To hold a bar's edge right beside a punch, a stop finger needs an extension that slides 55 mm out of it and is clamped by hand with two M4 screws, 40 mm apart. It runs under the finger in a rebate 14 mm wide, 4 mm deep and 136 mm long, 1 mm above the bar's table, with its working side flush with the finger's stop face, and its end must reach level with the punch axis. There a 42 mm sleeve comes down onto bars as thin as 3 mm, and a fixed hub of 100 mm diameter, centred level with the tip and 81 mm behind the stop face, must keep 25 mm of finger room; the side load is up to 360 N, and 200 are needed a year.

The tongue fills its rebate: 13.95 mm wide, 4 mm thick and 130 mm long, with both M4 threads near the tail. Its working side is straight from end to end.

Two neighbours shape the tip. At full width its back corner would come within 17 mm of the hub. I taper the last 45 mm down to 4 mm, which leaves just over 25 mm. The descending sleeve allows less than 2 mm of height, so the last 23 mm is milled to 1.5 mm, and its top lies 2.5 mm above the table.

That thin tip decides the material. With 360 N at its end, it bends with about 410 MPa where it is worst, and mild steel would stay bent. C45, hardened and tempered after milling, carries it and also resists wear from bar edges. It would not survive being driven hard against a fixed object.

The part in OpenSCAD (millimetres):

```openscad
// Cross stop tongue, drawn slid in: the table's top is at z = 120, the stop face at x = -17, and the tip at y = 165 points along +y.

$fn = 96;

eps = 0.01;

TOOL_D = 42;
WING_L = 120;
RUNNING = 0.05;
FINGER_T = 10;
FINGER_LIFT = 1;
SLEEVE_RECESS = TOOL_D + 4;
FINGER_LIP = 1.5;  // under the sleeve its tip is lower than the thinnest bar
CROSS_DROP = 120;
CROSS_POST = [-55, -17];
CROSS_FINGER = [-14, 165];
TONGUE_SIZE = [14, 130, 4];
TONGUE_TIP = [4, 45];
TONGUE_TIP_R = 1;
TONGUE_SINK = 2;
TONGUE_SCREW_D = 4;
TONGUE_SCREW_L = 8;
TONGUE_SCREW_PITCH = 0.7;
TONGUE_SCREW_Y = [8, 48];  // from the tongue's rear end

w = TONGUE_SIZE[0];
length = TONGUE_SIZE[1];
t = TONGUE_SIZE[2];
face = CROSS_POST[1];
tip = CROSS_FINGER[1];
foot = CROSS_DROP + FINGER_LIFT;
back = face - w + RUNNING;

// The outline, with the corner between the tip and the slanted side rounded.
module tongue_outline() {
    corner = face - TONGUE_TIP[0];
    angle = 90 + atan2(corner - back, TONGUE_TIP[1]);
    hull() {
        polygon([
            [back, tip - length],
            [face, tip - length],
            [face, tip],
            [back, tip - TONGUE_TIP[1]]
        ]);
        translate([corner + TONGUE_TIP_R / tan(angle / 2), tip - TONGUE_TIP_R])
            circle(TONGUE_TIP_R);
    }
}

// Under the sleeve it is lower than the thinnest bar.
module tongue_lip() {
    translate([-WING_L / 2, tip - SLEEVE_RECESS / 2, foot + FINGER_LIP])
        cube([WING_L, SLEEVE_RECESS, t - FINGER_LIP + eps]);
}

// Tapped holes, two pitches deeper than the screws reach.
module tapped() {
    depth = TONGUE_SCREW_L + 2 * TONGUE_SCREW_PITCH;
    for (y = TONGUE_SCREW_Y)
        translate([face - w / 2, tip - length + y, foot + FINGER_T - TONGUE_SINK - depth])
            cylinder(d = TONGUE_SCREW_D, h = depth);
}

difference() {
    translate([0, 0, foot])
        linear_extrude(t)
            tongue_outline();
    tongue_lip();
    tapped();
}
```
